A hand-held console has three syringes side by side, worked by the thumb. Upright plates hold them, and four of these ribs, two above and two below, tie the plates together. The console also stands on the lower two.

Datum: the nozzle plate's inner face, x towards the thumb; heights outward from the floors of the plates' notches.

- Nozzle plate: 3 mm thick, from x = -3 to 0.
- Two flange plates, 3 mm each, with the syringes' 1.8 mm flanges between them. The three together must be held between x = 57.1 and 65.1.
- Every plate has a notch 3.2 mm wide and 7 mm deep for the rib.
- Syringe barrels lie at least 11 mm to the side of each rib.
- Worst load along a rib: 22 N, from a 31 N push on an outer syringe.
- The plates must stay clear of the table.
- 80,000 a year.

The ribs have to trap the flanges without any fastener, so each has one notch for the nozzle plate and one wide notch for the whole stack. The wide one is 8.0 mm for 7.8 mm of plates and flange, which leaves the syringes almost no end play. Once glued, the ribs keep the flange plates from parting.

Plywood of 3 mm fits the plates' notches, and one routed shape serves all four places.

The rib is 17.5 mm deep. Seven millimetres reach inward past the floors of the plates' notches and straddle the plates. The other 10.5 mm lie outward, of which 3.5 mm stand beyond the plates' edges as feet. Above the notches 10.1 mm of depth remains. There, 22 N acting some 9 mm off centre gives about 4 N/mm² of bending and 0.7 of direct stress.

At 97 mm long, the rib runs 14.5 mm past the outer plates at each end, and its ends are fully rounded for the hand.

The part in CadQuery (millimetres):

```python
"""Console rib. x from the nozzle plate's inner face, y outward from the notches' floors. The wide notch holds both flange plates on the flanges."""

import cadquery as cq

PLY = 3
SLOT = 3.2  # glued slot for one sheet
INSIDE_R, CORNER_ROOM = 0.8, 0.4  # a slot's corners are routed round, not die-cut square, and it runs on past what it takes
BARREL_L = 62
FLANGE_T = 1.8
RIB_L = 97
RIB_H = 17.5
RIB_PROUD = 3.5
RIB_LAP = 7


def notch(x, width=SLOT, length=30):
    """An open slot along -y, centred on x; what it takes stops at y = 0."""
    return (
        cq.Workplane("XY")
        .center(x, CORNER_ROOM - length / 2)
        .rect(width, length)
        .extrude(PLY)
        .edges("|Z")
        .fillet(INSIDE_R)
    )


rib = (
    cq.Workplane("XY")
    .center(BARREL_L / 2, RIB_LAP + RIB_PROUD - RIB_H / 2)
    .slot2D(RIB_L, RIB_H)
    .extrude(PLY)
    .cut(notch(-PLY / 2))
    .cut(notch(BARREL_L - FLANGE_T / 2, PLY + FLANGE_T + SLOT))
)

result = rib
```
